- Needed: 50,000 a year of the insulating housing into which a solenoid valve plugs from below.
- Datum: the middle pin's axis and the underside of the floor that carries the housing.
- Valve: 1 mm pins in a row at -5, 0 and +5 mm (two or three fitted), arriving up to 1 mm off centre. The open well round them leaves 6 mm below the datum.
- Crimped contacts drop in from above: 2.0 mm square, mouth 3.5 mm below the datum, 9.5 mm long with their wire grips. Each has a springy lance on the front, 0.65 mm proud, with its tip 6.1 mm above the mouth.
- Floor: 6 mm thick, its top up to 0.13 mm higher in the middle. Opening 18.0 × 4.6 mm, centred, its front corners rounded to 1.6 mm; behind, a 13.6 mm wide part extends it to 5.2 mm from the row.
- It goes in from below without tools, and must resist the valve's push and a pull on the leads.
- UL 94 V-0, 24 V DC.

Plugging in pushes the housing up and a tug on the leads pulls it up too, so the main stop belongs under the floor. A 1.2 mm flange bears there at the front and both ends. Pushing the contacts in and withdrawing the valve load it downward, and a snap tab resists that.

I mould it in PA6 V0, which bends well enough for the tab. The tab is 7.6 wide, 1.2 thick at its root and about 6.3 mm long to its barb. Deflected 0.5 mm it strains 1.5 × 1.2 × 0.5/6.3² = 2.3%. The barb sits 0.35 mm above the nominal floor, so it still clears the raised middle by 0.2 mm.

Three ways cover both valve types. Each funnel opens to 3.2 mm: a 1 mm pin that is 1 mm off reaches 1.5 mm from centre, inside the 1.6 mm rim. It narrows to a 1.2 mm throat.

Above are 2.4 mm square rooms for the contacts, with walls about 1 mm thick in front and behind, and about 2.6 mm between the rooms and at the ends. Windows in the front wall catch the lances and, once the housing is out of the floor, let a tool press them in to release a lead.

The part in build123d (millimetres):

```python
"""Socket, upright, its front toward -y. The brief's datum is at x = 12.5, y = -27, z = 10.5."""

from build123d import *

W = 25
MID = W / 2
STEP_Z = 10.5
FLOOR_Z = 16.5
PLAY = 0.2
DRAFT = 0.6
SOCKET_Y, SOCKET_L, SOCKET_W, SOCKET_Z = -27, 17.6, 4.4, 5
TAB_ROOM_Y = -21.8
TAB_W = 7.6
TAB_T = 1.1
TAB_BARB = 0.6
BARB_Z = FLOOR_Z + 0.35  # the tab's barb clears the crown of the drafted floor
FLANGE_Z = STEP_Z - 1.2  # takes the push of the valve
WAY_X, WAY_W, WAY_FLOOR, LANCE_Z = (MID - 5, MID, MID + 5), 2.2, 7, 13.3  # three ways for 1 mm pins, two used by a single solenoid
FUNNEL_D, THROAT_D, LANCE_L = 3.2, 1.2, 2.5  # a funnel leads each pin in; the lances catch in windows of the front wall
MIDDLE = Plane.YZ.offset(MID)


def outline(corners, r=1):
    """A polygon with round corners; a third number is that corner's own radius."""
    with BuildSketch() as s:
        Polygon(*[c[:2] for c in corners], align=None)
        for u, v, radius in ((*c, r)[:3] for c in corners):
            if radius:
                fillet(s.vertices().sort_by_distance((u, v, 0))[0], radius)
    return s.sketch


def window(u0, u1, v0, v1, r=1, bosses=(), boss_r=0):
    """A rectangle with round corners that keeps clear of round bosses."""
    with BuildSketch() as s:
        with Locations((u0, v0)):
            Rectangle(u1 - u0, v1 - v0, align=Align.MIN)
        for at in bosses:
            with Locations(at):
                Circle(boss_r, mode=Mode.SUBTRACT)
        if r:
            fillet(s.vertices(), r)
    return s.sketch


def disc(at, d):
    return Pos(at) * Face(Wire.make_circle(d / 2))


def core(plane, sketch, depth, angle, r=0):
    """A sketch sunk from a plane with draft, and with radius r at its floor."""
    with BuildPart() as p:
        extrude(sketch, amount=depth, dir=(0, 0, 1))
        if angle:
            draft(p.faces().sort_by(Axis.Z)[1:-1], Plane.XY, angle)
        if r:
            fillet(p.faces().sort_by(Axis.Z)[-1].edges(), r)
    return plane * p.part


def across(width, centre=MID):
    """From and to of a centred width."""
    return centre - width / 2, centre + width / 2


def down_from(z):
    """A plane that looks down, sketched in y and x."""
    return Plane((0, 0, z), x_dir=(0, 1, 0), z_dir=(0, 0, -1))


def along_from(y):
    """A plane that looks toward +y, from front to back, sketched in z and x."""
    return Plane((0, y, 0), x_dir=(0, 0, 1), z_dir=(0, 1, 0))


def socket_ways():
    """Hollows of the ways: rooms from above, funnels and throats from below, windows for the lances from the front."""
    below, front, mouth = Plane.XY.offset(SOCKET_Z), along_from(SOCKET_Y - SOCKET_W / 2), WAY_W + PLAY
    rooms = [core(down_from(FLOOR_Z), window(*across(mouth, SOCKET_Y), *across(mouth, x), 0.2), FLOOR_Z - WAY_FLOOR, 0.55) for x in WAY_X]
    entries = [core(below, disc((x, SOCKET_Y), d), WAY_FLOOR - SOCKET_Z, angle) for x in WAY_X for d, angle in [(FUNNEL_D, 30), (THROAT_D, 0)]]
    windows = [core(front, window(LANCE_Z - LANCE_L, LANCE_Z, *across(1.4, x), 0.2), (SOCKET_W - WAY_W) / 2 + 0.1, 1) for x in WAY_X]
    return rooms, entries, windows


(x0, x1), (y0, y1), tab = across(SOCKET_L), across(SOCKET_W, SOCKET_Y), TAB_ROOM_Y - 0.15
parting, section = Plane.XY.offset(FLANGE_Z), outline([(x0, y0, 1.6), (x1, y0, 1.6), (x1, y1), (x0, y1)], 0.4)
with BuildPart() as p:
    add(core(parting, section, FLOOR_Z - FLANGE_Z, DRAFT))
    add(core(parting, section, FLANGE_Z - SOCKET_Z, DRAFT).mirror(parting))
    add(core(parting, window(x0 - 1, x1 + 1, y0 - 1, tab, 0.5), STEP_Z - FLANGE_Z, 0))
    # snap tab over the floor that carries the housing
    with BuildSketch(MIDDLE):
        Polygon((tab, STEP_Z), (tab - 0.06, BARB_Z), (tab + TAB_BARB, BARB_Z), (tab + TAB_BARB, BARB_Z + 0.3), (tab - 0.2, BARB_Z + 1.4),
                (tab - TAB_T, BARB_Z + 1.4), (tab - TAB_T - 0.1, STEP_Z), align=None)
    extrude(amount=TAB_W / 2, both=True)
    for hollows in socket_ways():
        add(hollows, mode=Mode.SUBTRACT)

result = p.part
```
